The two side rails of an indoor cart end in bare cut steel at shin height, where people walk past. We need a cover for these ends: four per cart, 1,200 a year.

Each rail is an equal steel angle, 50 x 50 mm outside and 5 mm thick, with a 10 mm outside and 5 mm inside bend radius. It is powder coated. The ends are cut square. One cover should fit left and right, front and rear.

It must hold without screws or glue, survive knocks from shoes and trolleys, and come off by hand if damaged. On the deck face nothing stands within 30 mm of the rail's end. Under it, a cross plate with an 8 mm rounded edge begins 19.5 mm from the rear ends. The cover may add up to 4 mm to the rail's length and to its outside faces.

A soft sleeve that grips by its own stretch needs no fastener, so I mould it in TPE. At 1,200 a year a simple mould, parted at the sleeve's mouth, is reasonable.

The sleeve is 25 mm long, with walls and end about 2.5 mm thick. Its slot is 5.1 mm wide at the mouth, which starts easily on the 5 mm rail, and closes to 4.4 mm at the bottom, where it grips. The same taper lets the core draw. Outside, the section shrinks by 0.4 mm per face toward the closed end for draft.

The closed end's edges are rounded by 1.5 mm, as that is where shins meet it. The section is symmetrical about the angle's diagonal, so one cap turned over fits all four ends. At the rear its mouth presses lightly on the cross plate's rounded edge, which the soft wall allows.

The part in CadQuery (millimetres):

```python
"""Rail cap. Soft sleeve; its slot closes on the rail toward the bottom."""

import cadquery as cq

RAIL = 50
RAIL_T = 5
CAP_WALL = 2.5
CAP_L = 25


def cap_section(grow):
    """The rail's section, grown all round; the corner of the angle is the origin."""
    leg = RAIL + grow
    inner = -RAIL_T - grow
    sketch = (
        cq.Sketch()
        .polygon(
            [
                (grow, -leg),
                (grow, grow),
                (-leg, grow),
                (-leg, inner),
                (inner, inner),
                (inner, -leg),
                (grow, -leg),
            ]
        )
        .vertices(cq.selectors.NearestToPointSelector((grow, grow, 0)))
        .fillet(2 * RAIL_T + grow)
        .reset()
        .vertices(cq.selectors.NearestToPointSelector((inner, inner, 0)))
        .fillet(RAIL_T - grow)
        .reset()
    )
    if grow > 1:
        sketch = sketch.vertices("<X or <Y").fillet(grow).reset()
    return sketch


def at_height(sketch, z):
    return sketch.moved(cq.Location((0, 0, z)))


slot = (
    cq.Workplane("XY")
    .placeSketch(at_height(cap_section(-0.3), CAP_WALL), at_height(cap_section(0.05), CAP_L))
    .loft(ruled=True)
)

cap = (
    cq.Workplane("XY")
    .placeSketch(cap_section(CAP_WALL - 0.4), at_height(cap_section(CAP_WALL), CAP_L))
    .loft(ruled=True)
    .faces("<Z")
    .edges()
    .fillet(1.5)
    .cut(slot)
)

result = cap
```
